- What it does: closes the front of a small air cylinder, seals and guides the rod, stops the piston. Datum: its front face, flush with the housing; depths rearward.
- Housing: 12.8 mm bore, widening to 13.6 mm over the first 1.1 mm.
- A plate lies on the front face and holds it in. It is open over the middle, 10 x 4.4 mm.
- Rod: 3.97 mm, sliding. Bought parts for it: bronze bush 4 x 7 x 3 mm, O-ring 3.8 x 1.2.
- O-ring to the housing: 11 x 1.
- Piston: its hub, 6.2 mm across at the end, lands 6.2 mm deep with up to 62 N.
- Spring: 11.4 mm outside, 1 mm wire, ends 3.2 mm deep and pushes forward with 18 to 29 N.
- 8 bar from behind, 5 to 60 °C. Make 10,000 a year.

Everything is concentric, and the piston lands on it at each opening, so I turn it from acetal, with the features for rod and housing in one chucking.

The body is 12.7 mm, with a groove whose 11.2 mm root squeezes the housing's ring by 20 %. The groove lies just behind the bore's wide mouth. A 9.1 mm pilot, 3 mm long, centres the spring, and its end is the piston's stop: 62 N on a ring from 4.2 to 6.2 mm is about 4 MPa.

A closed groove inside so small a bore would be hard to cut and to fill. The rod seal's gland is therefore open to the front: the ring is laid in, and the bush, pressed into a 6.95 mm seat, shuts it. The gland is 6.05 mm and squeezes the ring by 13 %, to keep drag low. Besides the seal, only the bush touches the rod, since the acetal behind it is bored to 4.2 mm.

CAD program (build123d, mm):

```python
"""Closure, along z from its rear end, on which the piston stops. The front face, the brief's datum, is at z = 6.2.

BORE_FLOOR and the names that end in _X are places measured forward from the housing's rear face.
"""

from build123d import *

SHOULDER_X = 35
LEAD_IN = 0.3
BORE_FLOOR = 9.3
STROKE = 5.5
ENTRY_D = 12.8
PLASTIC_PLAY = 0.1
PISTON_L = 14
PILOT_D = 9.1
BUSH_L = 3
BUSH_SEAT = 6.95
CLOSURE_X, PILOT_L, ROD_CLEAR = BORE_FLOOR + PISTON_L + STROKE, 3, 4.2
STATIC_ROOT = 11.2
STATIC_GROOVE = 1.3
STATIC_X = 33.2
GLAND_D = 6.05
GLAND_W = 1.7
GLAND_MOUTH = 6.35
BUSH_X = SHOULDER_X - BUSH_L


def turned(points):
    """A solid of revolution about z, from (diameter, z) corners."""
    with BuildPart() as solid:
        with BuildSketch(Plane.XZ):
            Polygon(*[(d / 2, z) for d, z in points], align=None)
        revolve(axis=Axis.Z)
    return solid.part


d, end, bush = ENTRY_D - PLASTIC_PLAY, SHOULDER_X - CLOSURE_X, BUSH_X - CLOSURE_X
with BuildPart() as closure:
    add(turned([(ROD_CLEAR, 0), (PILOT_D - 2 * LEAD_IN, 0), (PILOT_D, LEAD_IN), (PILOT_D, PILOT_L), (d - 2 * LEAD_IN, PILOT_L), (d, PILOT_L + LEAD_IN), (d, end),
                (BUSH_SEAT + 2 * LEAD_IN, end), (BUSH_SEAT, end - LEAD_IN), (BUSH_SEAT, bush), (GLAND_MOUTH, bush), (GLAND_D, bush - LEAD_IN),
                (GLAND_D, bush - GLAND_W), (ROD_CLEAR, bush - GLAND_W)]))
    with BuildSketch(Plane.XY.offset(STATIC_X - CLOSURE_X)):
        Circle(ENTRY_D / 2)
        Circle(STATIC_ROOT / 2, mode=Mode.SUBTRACT)
    extrude(amount=STATIC_GROOVE / 2, both=True, mode=Mode.SUBTRACT)

result = closure.part
```
